Between a 40 mm planetary gearhead and a NEMA 23 motor, both with their axis level, goes a piece that holds the motor in line. From the gearhead's face, its 26 mm pilot stands 2 mm high among four M3 threads on the diagonals of a 32 mm circle, and its clamp hub has an 8 mm bore starting 1 mm out, is 22 mm across from 10 to 20 mm, and is tightened from above by a key 15 mm out and 7 mm to the right of the axis, seen from the motor; the motor has a 56.4 mm square flange with 5.1 mm holes on a 47.14 mm square, a 38.1 mm pilot 1.6 mm high and a shaft 21 mm long. Motor and connector box weigh 1.2 kg, centred 70 mm from the gearhead's face, stall torque is 1.13 N m, all of it comes off before the chamber is baked, and 60 sets a year are built.

The length follows from the motor's shaft. At 23 mm, the shaft ends 1 mm short of the bottom of the hub's bore, and the hub stays 23 - 20 - 1.6 = 1.4 mm from the motor's pilot.

A 38.1 mm bore, 17 mm deep, locates the motor and gives the hub room. The 6 mm web left behind it has a 26 mm hole for the gearhead's pilot. Both are bored from the motor's side, which keeps them concentric. Four M3 screws go through the web; their 3 mm heads end 1 mm before the hub's thick part and just fit inside the bore.

The motor's flange has plain holes, so the adapter has M4 threads, 10 mm deep. A 6 mm hole in the top lets the key reach the hub's screw. The outside is a 58 mm square with 3 mm corner chamfers.

The weight gives only 1.2 x 9.81 x 0.07 = 0.8 N m, so aluminium is ample: 6061-T6, milled and anodised, with its seats masked.

CAD program (CadQuery, mm):

```python
"""Adapter. z = 0 is the gearhead's face, z runs along the axis to the motor, and +Y is the top as fitted."""

import cadquery as cq

PITCH = {2: 0.4, 2.5: 0.45, 3: 0.5, 4: 0.7, 6: 1, 8: 1.25}
CORE = {2: 1.6, 2.5: 2.05, 3: 2.5, 4: 3.3, 6: 5, 8: 6.8}
CLEAR = {2: 2.4, 2.5: 2.9, 3: 3.4, 4: 4.5}
GEAR_PILOT = 26
GEAR_CIRCLE = 32
ADAPTER_X, ADAPTER_W, ADAPTER_CORNER, ADAPTER_WEB, ADAPTER_TAP, KEY_X, KEY_Y, KEY_D = 194.5, 58, 3, 6, 10, 209.5, 7, 6
MOTOR_X = 217.5
MOTOR_PILOT = 38.1
MOTOR_HOLES = 47.14


def tapped(points, d, depth):
    """A blind thread; its core hole goes three pitches deeper."""
    return points.cboreHole(CORE[d], d, depth, depth + 3 * PITCH[d])


length = MOTOR_X - ADAPTER_X
adapter = (
    cq.Workplane("XY")
    .box(ADAPTER_W, ADAPTER_W, length, centered=(True, True, False))
    .edges("|Z")
    .chamfer(ADAPTER_CORNER)
    .faces(">Z")
    .workplane(origin=(0, 0, length))
    .cboreHole(GEAR_PILOT, MOTOR_PILOT, length - ADAPTER_WEB)
    .polarArray(GEAR_CIRCLE / 2, 45, 360, 4)
    .hole(CLEAR[3])
)
adapter = tapped(adapter.rarray(MOTOR_HOLES, MOTOR_HOLES, 2, 2), 4, ADAPTER_TAP)
adapter = (
    adapter.copyWorkplane(cq.Workplane("XZ", origin=(KEY_Y, ADAPTER_W / 2, KEY_X - ADAPTER_X)))
    .circle(KEY_D / 2)  # for the key of the gearhead's clamp hub
    .cutBlind(ADAPTER_W / 4)
)

result = adapter
```
